Front of a fixed apron around a floating table top. The operator sits at it, leans on it, and must never load the top. Heights are from the floor, depths from the table's centre.

- Knee opening at least 630 mm high and 400 mm wide, in the middle.
- The top's front edge is at 315 mm and sways 3 mm. Its surface floats at 748 mm and can rise to 754. The apron must cover that edge and never touch it in normal use.
- Beside the opening, the wall hides the frame down to the leg heads at 614 mm.
- It is joined for good to two side walls of 2 mm steel sheet. Their outer faces are 920 mm apart, their ends are at 323 mm, and their 55 mm wide rims lie with the upper face at 770 mm.
- People lean on it with 200 N. Someone of 80 kg may sit on the inner edge, spread over 350 mm, and nothing may break.
- Indoor use; 150 a year.

People load the rim, so its bending and the twist that it gives the wall set the sheet. A sitter on the edge of the 55.5 mm rim acts 51 mm from the bend: 785 x 51 / (350 x 2.5² / 6) = 110 MPa in 2.5 mm S235. Above the cut-out the wall is an open angle, held only at its ends, and the sitter also twists it. Each side takes half of 785 x 54 N mm, so the shear is 3 x 21200 / ((54 + 63) x 2.5²) = 87 MPa, which counts as 151 in tension. The wall also bends as a beam between the side walls, which presses the bend lengthwise with some 36 MPa. With the rim's 110 across it that makes √(110² + 110 x 36 + 36²) = 132, and with the twist up to √(132² + 151²) = 201 against a yield of 235, to be tested. In 2 mm sheet the rim's bending would be only 172, but the twist alone would reach 235 and all together 307, and a sitter could bend the wall for good. In 1.5 mm sheet the rim alone would reach about 305.

The wall is laser cut, bent once, welded to the side walls and powder coated. It runs the full 920 mm across their ends, and its rim is mitred at 45 degrees to meet theirs. It is 0.5 mm thicker than they are, and has the extra on its outer face and the rim's underside, so that the rims are flush on top and along their inner edges. Its inner face stands 8 mm from the top's edge at rest, and the rim clears the floating surface by 19.5 mm.

At 162 mm high it ends 608 mm above the floor, just below the leg heads. The knee cut-out rises to 706 mm, where it is still 414 mm wide. Its sides slope at 45 degrees, because the blunter inner corners raise the stress less than square ones.

The model, in build123d:

```python
"""Front wall. z = 0 is the rim's upper face, 770 above the floor; y = 0 is the outer face, 325.5 from the table's centre, and +y points to the centre."""

from build123d import *

WIDTH = 920
APRON_H = 162
EXTRA = 0.5  # thickness over the side walls' sheet; it lies outside, so rim and mitre reach that much further
RIM = 55 + EXTRA
APRON_T, APRON_R = 2.5, 2  # sheet and inner bend radius; a sitter on the front rim would bend 2 sheet for good
KNEE_W, KNEE_H = 610, 98


def bent_section(t, r, *outside):
    """Sheet of thickness t along a line of outside corners; the metal lies to its left."""
    with BuildLine() as line:
        FilletPolyline(*outside, radius=r + t)
        offset(amount=t, side=Side.LEFT)
    return Face(Wire(line.edges()))


APRON_BEND = APRON_R + APRON_T


def apron_wall(length, inset=0):
    """A wall below the x axis with its mitred rim toward +y; an inset one stands between two others."""
    with BuildPart() as wall:
        with BuildSketch(Plane.YZ):
            add(bent_section(APRON_T, APRON_R, (RIM, 0), (0, 0), (0, -APRON_H)))
        extrude(amount=length / 2 - inset, both=True)
        start = 0 if inset else APRON_BEND
        corner = length / 2 + EXTRA  # where the line of the mitre meets the outer face
        with BuildSketch():
            Polygon((corner, start), (corner, RIM), (corner - RIM, RIM), (corner - APRON_BEND, APRON_BEND),
                    *[(corner - APRON_BEND, 0)] * bool(inset), align=None)
            mirror(about=Plane.YZ)
        extrude(amount=APRON_BEND, dir=(0, 0, -1), mode=Mode.SUBTRACT)
    return wall.part


with BuildPart() as wall:
    add(apron_wall(WIDTH))
    with BuildSketch(Plane.XZ), Locations((0, -APRON_H)):
        Trapezoid(KNEE_W, KNEE_H, 45, align=(Align.CENTER, Align.MIN))
    extrude(amount=-APRON_T, mode=Mode.SUBTRACT)

result = wall.part
```
